Between a cast body and its removable side cover we need a seal to IP65. Metal bosses hold the two rims 1.0 mm apart, so screw force doesn't reach the seal.

Datum: the middle of the rims' lower edge. The rims' outer line is symmetrical. It is 85 mm to each side at the bottom and slopes in to 61 mm at 66 mm height, where a radius of about 3 mm rounds the corner. From there a low roof rises inward to an upright, 43 mm to each side. The upright runs straight to 106 mm, then narrows in a smooth arc to 27.5 mm at 248 mm, where it ends flat. The cover's rim is 2.5 mm wide.

Six screws stand inside at (±35, 20), (±35, 97) and (±18, 233), in 7 mm bosses. Their heads lie outside in the weather, each on a sealing washer. The cover comes off for service. 2,000 a year.

Painted castings aren't flat enough for a thin hard gasket, and the gap is fixed, so the seal must be soft and thicker than the gap. Closed-cell foam sheet of 1.5 mm, squeezed to 1.0 mm, gives up a third of its height and follows the rims.

It is one closed band, cut on a steel-rule die, with no joint to leak. Nothing else would hold this limp band on the rim while the cover goes on, so the foam has adhesive on one face and is stuck to the body. The other face is plain, and the cover comes off it for service. The band is 3 mm wide: a little more than the cover's 2.5 mm rim, so a small misplacement still seals. Its outer edge lies 0.1 mm inside the castings' line and doesn't show. At the two corners at 66 mm height the castings are rounded, and a sharp band would stand out by about 0.4 mm, so its outer corners there have a radius of 3.1 mm.

The inner edge clears the two bosses at half height: there it lies 39.9 mm from the middle, and they end at about 38.5 mm. All the screws pass inside the band and need no holes in the foam. But they pierce the cover there from outside, so the seal to IP65 rests on the washers under their heads too.

The model, in build123d:

```python
"""Dial cover gasket, drawn flat: x across, y up, z through the foam. The brief's datum, the rims' lower edge, is at y = 64."""

import math
from functools import cache
from build123d import *

def tan(angle):
    return math.tan(math.radians(angle))


CENTRE = [(0, 0)]
AXIS_Z = 236
GASKET_FREE = 1.5  # closed-cell foam, with adhesive on the face toward the body
BOTTOM, POD_TOP, DECK, SHOULDER = 64, 130, 138, 312
POD_X, POD_SLOPE = 85, 20
POD_ROUND = 3.2  # radius of the cover's corners at POD_TOP
UPRIGHT, UPRIGHT_TOP, WAIST = 43, 27.5, 170  # half widths, and where the upright starts to narrow
BULGE = 48  # radius of a bulge that only the opposite cover's gasket has (near=True)
PLUMMET = (57, 113)
PLUMMET_THREAD = 10


def about_axis(spots):
    return [(x, AXIS_Z + y) for x, y in spots]


def outline(*points):
    """A polygon; a third number rounds that corner."""
    with BuildSketch() as shape:
        Polygon(*[p[:2] for p in points], align=None)
        for x, y, radius in (p for p in points if len(p) > 2):
            fillet(shape.vertices().sort_by_distance((x, y, 0))[0], radius)
    return shape.sketch


def panel(x0, x1, y0, y1, radius=0):
    return outline(*[(x, y, radius) if radius > 0 else (x, y) for x, y in ((x0, y0), (x1, y0), (x1, y1), (x0, y1))])


def disc(d, spots=CENTRE):
    with BuildSketch() as shape:
        with Locations(*spots):
            Circle(d / 2)
    return shape.sketch


def shrunk(sketch, inset):
    with BuildSketch() as shape:
        add(sketch)
        if inset:
            offset(amount=-inset, kind=Kind.INTERSECTION)
    return shape.sketch


def pad(sketch, z0, z1, taper=0, plane=Plane.XY, mode=Mode.ADD):
    """Extrudes a sketch from z0 to z1 above a plane; with a taper it narrows toward z1."""
    foot = Plane(plane.offset(z0).origin, z_dir=plane.z_dir * math.copysign(1, z1 - z0))
    solids = []
    for face in sketch.faces():
        with BuildPart() as prism:
            extrude(plane.offset(z0) * face, amount=abs(z1 - z0), dir=foot.z_dir)
            if taper:
                draft(prism.faces().filter_by(lambda f: abs(f.normal_at().dot(foot.z_dir)) < 0.5), foot, taper)
        solids += prism.solids()
    add(solids, mode=mode)


@cache
def pod_outline(inset=0, *rounding):
    """A rounding is the radius of the corners at POD_TOP, before the inset."""
    top = POD_X - (POD_TOP - BOTTOM) * tan(POD_SLOPE)
    return shrunk(outline((-POD_X, BOTTOM), (POD_X, BOTTOM), (top, POD_TOP, *rounding), (0, DECK), (-top, POD_TOP, *rounding)), inset)


@cache
def upright_outline(foot, inset=0, over=0):
    """Straight to the waist, then an arc that narrows to the shoulder and runs on by over."""
    narrowing, rise = UPRIGHT - UPRIGHT_TOP, SHOULDER - WAIST
    radius = (rise**2 + narrowing**2) / (2 * narrowing)
    with BuildSketch() as shape:
        add(panel(-UPRIGHT + inset, UPRIGHT - inset, WAIST, SHOULDER + over - inset))
        for side in (1, -1):
            with Locations(Location((side * (UPRIGHT - radius), WAIST), 90 + 90 * side)):
                Circle(radius - inset, mode=Mode.INTERSECT)
        add(panel(-UPRIGHT + inset, UPRIGHT - inset, foot, WAIST))
    return shape.sketch


def cover_gasket_outline(near):
    with BuildSketch() as shape:
        add([pod_outline(0.1, POD_ROUND), upright_outline(BOTTOM + 10, 0.1)])
        if near:
            add(disc(2 * BULGE - 0.2, about_axis(CENTRE)))
        add([pod_outline(3.1), upright_outline(BOTTOM + 10, 3.1)], mode=Mode.SUBTRACT)
        if near:
            add(disc(2 * (BULGE - 3.1), about_axis(CENTRE)), mode=Mode.SUBTRACT)
            add(disc(PLUMMET_THREAD + 4.4, [PLUMMET]), mode=Mode.SUBTRACT)
    return shape.sketch


sketch = cover_gasket_outline(False)
thickness = GASKET_FREE

with BuildPart() as piece:
    pad(sketch, 0, thickness)

result = piece.part
```
